Please design the top of the last stretch of an extraction duct. The datum is the duct's centre line where it leaves the last cross member ahead of the bed's rear member.

Two upright walls, 300 mm apart over their outsides, carry the top. Their centre line runs straight back for 95 mm, then at 45° until it is 380 mm to the side at 475 mm back, then straight to the rear panel at 1090 mm. The cross member's underside is 3 mm higher than the walls' upper edges, and its lower edges are rounded to a radius of 15 mm. Ahead of the datum the duct goes on under that member, which is its lid there, and has 294 mm between its walls. The rear member has the same section and height, and lies over the last 100 mm before the rear panel.

Smoke and fine dust pass at about 20 m/s, with suction up to 1 kPa. It must not leak where the two stretches meet. 150 a year.

A lid that follows a double bend is easiest as one flat plate with the whole outline cut in it. It is 3 mm S235, laser-cut, and lies on the walls' edges, flush with their outsides, so that a weld can run along both corners. Its top then comes level with the cross member's underside.

At 1 kPa over a 294 mm span the plate sees 0.001 x 294² / 8 = 11 N mm per mm of length, about 7 MPa, so it needs no ribs.

The leak would be at the member's rounded edge, where a plate that ended at the datum would leave a gap of 15 x (√2 - 1) = 6 mm. A tongue 20 mm long therefore runs on from the front edge and lies beneath the member, with its last 5 mm against the flat. It is 293 mm wide and slips between the front duct's walls with 0.5 mm each side.

The tongue alone would still leak: the 5 mm lap is not welded, and beside the tongue two slits of 0.5 x 15 mm lie open under the rounded edge. Once the bed is painted, the groove between tongue and rounded edge is therefore filled from above with heat-resistant silicone over the full 300 mm, and both slits with it. That takes about 15 ml, and the suction draws it down on to the tongue.

CAD program (CadQuery, mm):

```python
"""Duct tail. The top of the duct in the rear bay; its tongue lies under the cross member.

The brief's datum is at x = -3370, y = 0. Back is -x, the step to the side is -y, and the walls' upper edges are at z = 147.
After painting, the groove between the tongue and the member's rounded edge is filled with heat-resistant silicone, and the slits beside the tongue with it.
"""

import math

import cadquery as cq

PLATE = 3


def row(count, pitch, middle=0):
    return [middle + (k - (count - 1) / 2) * pitch for k in range(count)]


BED_LENGTH = 4460
BED_BOTTOM = 200
TUBE_WIDE = 200
TUBE_NARROW = 100
TIE_TOP = BED_BOTTOM + TUBE_NARROW
CROSS_TOP = 650
CROSS_BOTTOM = CROSS_TOP - TUBE_WIDE
BAY = 1090
STATIONS = row(5, -BAY, -BED_LENGTH / 2)
DUCT_WIDTH = 300
DUCT_HEIGHT = CROSS_BOTTOM - TIE_TOP
TAIL_KNEE, TAIL_Y, TAIL_TONGUE = -3465, -380, 20  # x of the first bend, the step to the side, the tongue's length
TAIL_PATH = [(STATIONS[3] - TUBE_NARROW / 2, 0), (TAIL_KNEE, 0), (TAIL_KNEE + TAIL_Y, TAIL_Y), (-BED_LENGTH, TAIL_Y)]


def tail_edge(side):
    """The outside of one wall, with the duct on its left."""
    shift = side * DUCT_WIDTH / 2
    mitre = -shift * math.tan(math.radians(45 / 2))  # both bends are 45 degrees
    return [(x + dx, y + shift) for (x, y), dx in zip(TAIL_PATH, (0, mitre, mitre, 0))][::side]


top = (
    cq.Workplane("XY", origin=(0, 0, DUCT_HEIGHT - PLATE))
    .polyline(tail_edge(1) + tail_edge(-1))
    .close()
    .extrude(PLATE)
)
tongue = cq.Workplane("XY", origin=(TAIL_PATH[0][0], 0, DUCT_HEIGHT - PLATE)).box(
    TAIL_TONGUE, DUCT_WIDTH - 2 * (PLATE + 0.5), PLATE, centered=(False, True, False)
)

result = top.union(tongue)
```
